One straight conductor carries 3 A from a screwed-on spring contact to a push-on contact inside a vacuum chamber. With its vacuum tip as datum, the push-on contact needs a 2.4 mm round pin over the first 8.6 mm. From 9.85 to 11.05 it passes a 2.45 mm hole in a thin Kovar cap, where it is sealed and held in a furnace near 840 °C; beyond that it runs free in a 2.6 mm ceramic bore, which it must enter through the cap. The spring contact, in 17-4PH steel, has its end face at 28.9, with a 90 degree countersink 2.2 mm across and an M1.8 x 0.35 thread 3.8 mm deep. It is tightened to 0.03 N m and must stay tight through 450 °C bakes. A plug pushes on it with 27 N. Yearly need: 2,000.

The rod is sealed into Kovar, so I make it of Kovar too: the braze gap then stays even through the furnace. It conducts poorly, but 0.49 µΩm x 32.1 mm / 4.52 mm² is only 3.5 milliohms, or 0.031 W at 3 A. It is cut from 2.4 mm rod, and only the ends are turned.

The vacuum tip is a full radius, to lead into the push-on contact. The other end is a 90 degree cone, an undercut and an M1.8 stud. The steel contact grows about twice as much as the stud. On the cone it widens and sinks by about as much as it lengthens, because the seat's mean radius, 1.0 mm, is close to the 0.9 mm from seat to thread. A flat seat would only stretch the stud.

The undercut, 0.8 mm wide, lets the threading tool run out. At its 1.35 mm core the full torque gives 16 x 30/(π x 1.35³) = 62 MPa of shear. The 27 N push goes straight into the cone.

CAD program (FreeCAD, mm):

```python
"""Conductor."""

import math

import FreeCAD as App
import Part
from FreeCAD import Vector

FLANGE_T = 7.2
POCKET_DEPTH = 2.5  # in the flange round the conductor
BODY_H = 15
BARREL_L = 10.6
CUFF_L = 2
LEAD_CHAMFER = 0.2  # where one piece enters another
PIN_D, PIN_OUT = 2.4, 8.6  # takes a push-on contact
THREAD_D = 1.8
THREAD_L = 3.2
UNDERCUT_D = 1.35
UNDERCUT_W = 0.8
SEAT_D = 2.2  # a 90 degree cone: the socket's widening in a bake offsets its lengthening, so it stays tight
SOCKET_DEPTH = 1.5
SOCKET_L = 11
BODY_L = CUFF_L + FLANGE_T - POCKET_DEPTH + BODY_H
SHELL_L = BODY_L + BARREL_L
SEAT_TOP, SEAT_FOOT = (SEAT_D - THREAD_D) / 2, (SEAT_D - PIN_D) / 2
THREAD_START = SEAT_TOP + UNDERCUT_W
SHELL_Z = PIN_OUT + POCKET_DEPTH - CUFF_L
MOUTH_Z = SHELL_Z + SHELL_L
SOCKET_Z = MOUTH_Z - SOCKET_DEPTH - SOCKET_L
CONDUCTOR_L = SOCKET_Z + THREAD_L

r = PIN_D / 2
tip = Part.Arc(Vector(0, 0, 0),
               Vector(r * math.sin(math.pi / 4), 0, r - r * math.cos(math.pi / 4)),
               Vector(r, 0, r)).toShape()
outline = Part.makePolygon([Vector(x, 0, z) for x, z in [
    (r, r), (r, SOCKET_Z + SEAT_FOOT), (THREAD_D / 2, SOCKET_Z + SEAT_TOP),
    (UNDERCUT_D / 2, SOCKET_Z + SEAT_TOP), (UNDERCUT_D / 2, SOCKET_Z + THREAD_START),
    (THREAD_D / 2, SOCKET_Z + THREAD_START), (THREAD_D / 2, CONDUCTOR_L - LEAD_CHAMFER),
    (THREAD_D / 2 - LEAD_CHAMFER, CONDUCTOR_L), (0, CONDUCTOR_L), (0, 0)]])
profile = Part.Face(Part.Wire([tip] + outline.Edges))
conductor = profile.revolve(Vector(0, 0, 0), Vector(0, 0, 1), 360)

result = conductor
Part.show(result)
```
